- Closes the head end of a small air cylinder and stops its piston. Two per unit, 4,000 a year.
- Datum: the body's head face, depths counted inward.
- Body: recess 9.5 mm wide to 2.8 mm, then a seat of 8.6 mm to 10.7 mm.
- A 0.6 mm circlip holds the cap; its underside is at 1.6 mm when loaded, and its lugs leave a 6.8 mm circle free.
- Air enters through the seat's wall between 5.0 and 7.4 mm. It must reach the piston, and also a passage to the other cylinder, which opens in the same wall between 5.1 and 10.5 mm. The seal must stay above both.
- O-ring 7 x 1. Urethane disc 4.5 x 1.5, whose face meets the piston at 7.5 mm.
- Proof pressure 1.05 MPa, 61 N on the cap.
- It must come out for service without damage, and not stand out of the body.

61 N is little for a solid plug, so light 6061, turned in two chuckings and anodised, is enough. A flange 9.4 mm across and 1 mm thick bears on the circlip. Above it a 6 mm boss passes between the circlip's lugs and ends flush. It has a blind M2.5 thread, so any M2.5 screw pulls the cap.

Below the flange an 8.5 mm spigot centres the cap. Its groove is 7.0 mm at the floor and 1.3 mm wide, and ends 4.7 mm below the body's face, above the air inlet.

Then the cap steps down to a 6.2 mm nose. That leaves a ring 1.2 mm wide for the air to pass toward the piston and the passage. The nose has a pocket 0.8 mm deep for the urethane disc, which stands 0.7 mm proud and takes the blow.

CAD program (FreeCAD, mm):

```python
"""Head cap.

z = 0 is the underside of its flange, 2.6 mm below the body's head face when loaded, and z runs outward.
Names that end in _Z are heights above the body's other end.
"""

import math

import FreeCAD as App
import Part
from FreeCAD import Vector

LENGTH = 63.5
EDGE = 0.2  # broken edges
PITCH = {2: 0.4, 2.5: 0.45, 3: 0.5, 6: 0.5}  # ISO metric threads: M6 fine, the others coarse
CHIP_ROOM = 1.2  # drilled beyond a blind thread
STROKE = 8
TRAVEL = STROKE + 0.2  # the piston also takes up the play between its rod and the part it moves, so that this part makes the full stroke
RECESS_D = 9.5
CLIP_GROOVE_W = 0.7
CLIP_Z = 61.8
CLIP_T = 0.6
SEAT_D = 8.6
GLAND_Z = 31.4
SLIP = 0.1
STATIC_GROOVE_W, STATIC_GROOVE_DEEP = 1.3, 0.8  # for a 1 mm cord; the depth counts from the seat's wall
GLAND_L = 6.2
PISTON_L = 9.2
ROD_BUMPER_T = 1
PISTON_Z = GLAND_Z + GLAND_L + ROD_BUMPER_T
FLANGE_D, FLANGE_T = RECESS_D - SLIP, 1
CAP_Z = CLIP_Z + CLIP_GROOVE_W - CLIP_T - FLANGE_T  # the air holds it against its circlip; it sinks 0.2 to let that in
BOSS_D, BOSS_TOP, BOSS_R = 6, LENGTH - CAP_Z, 0.3
PULL_D, PULL_DEEP = 2.5, 3.5  # M2.5 thread to pull the cap by
SPIGOT_L, CAP_GROOVE_TOP = 2.9, 0.8
HEAD_BUMPER_D, HEAD_BUMPER_T, HEAD_BUMPER_PROUD = 4.5, 1.5, 0.7
BUMPER_SEAT_D = HEAD_BUMPER_D + 0.1
HEAD_BUMPER_Z = PISTON_Z + PISTON_L + TRAVEL
NOSE_D, NOSE_L = 6.2, CAP_Z - HEAD_BUMPER_Z - HEAD_BUMPER_PROUD


def turned(*profile):
    """A solid of revolution about z through (diameter, z) points."""
    points = [Vector(d / 2, 0, z) for d, z in profile]
    face = Part.Face(Part.makePolygon(points + points[:1]))
    return face.revolve(Vector(0, 0, 0), Vector(0, 0, 1), 360)


def drilling(*steps, lead=0.0, point=140):
    """A stepped hole down from z = 0: (diameter, depth) pairs, a chamfered mouth and the drill's point."""
    mouth = steps[0][0]
    profile, top = [(0, 0)] + [(mouth + 2 * lead, 0)] * bool(lead), lead
    for d, depth in steps:
        profile += [(d, -top), (d, -depth)]
        top = depth
    return turned(*profile, (0, -top - d / 2 / math.tan(math.radians(point / 2))))


def tapped(d, depth):
    """A blind thread with its core hole."""
    return drilling((d, depth), (d - PITCH[d], depth + CHIP_ROOM), lead=EDGE / 2)


spigot = SEAT_D - SLIP
cap = turned(
    (0, -NOSE_L), (NOSE_D - 2 * EDGE, -NOSE_L), (NOSE_D, EDGE - NOSE_L), (NOSE_D, -SPIGOT_L),
    (spigot - 2 * EDGE, -SPIGOT_L), (spigot, EDGE - SPIGOT_L), (spigot, 0), (FLANGE_D, 0), (FLANGE_D, FLANGE_T),
    (BOSS_D, FLANGE_T), (BOSS_D, BOSS_TOP), (0, BOSS_TOP))
cap = cap.makeFillet(BOSS_R, [
    e for e in cap.Edges if isinstance(e.Curve, Part.Circle) and abs(e.Curve.Radius - BOSS_D / 2) < 0.01])

groove_d, groove_bottom = SEAT_D - 2 * STATIC_GROOVE_DEEP, -CAP_GROOVE_TOP - STATIC_GROOVE_W
groove = turned(
    (groove_d, groove_bottom), (SEAT_D, groove_bottom), (SEAT_D, -CAP_GROOVE_TOP), (groove_d, -CAP_GROOVE_TOP))
bumper_seat = Part.makeCylinder(BUMPER_SEAT_D / 2, HEAD_BUMPER_T - HEAD_BUMPER_PROUD, Vector(0, 0, -NOSE_L))
pull = tapped(PULL_D, PULL_DEEP).translated(Vector(0, 0, BOSS_TOP))
cap = cap.cut(groove).cut(bumper_seat).cut(pull)

result = cap
Part.show(result)
```
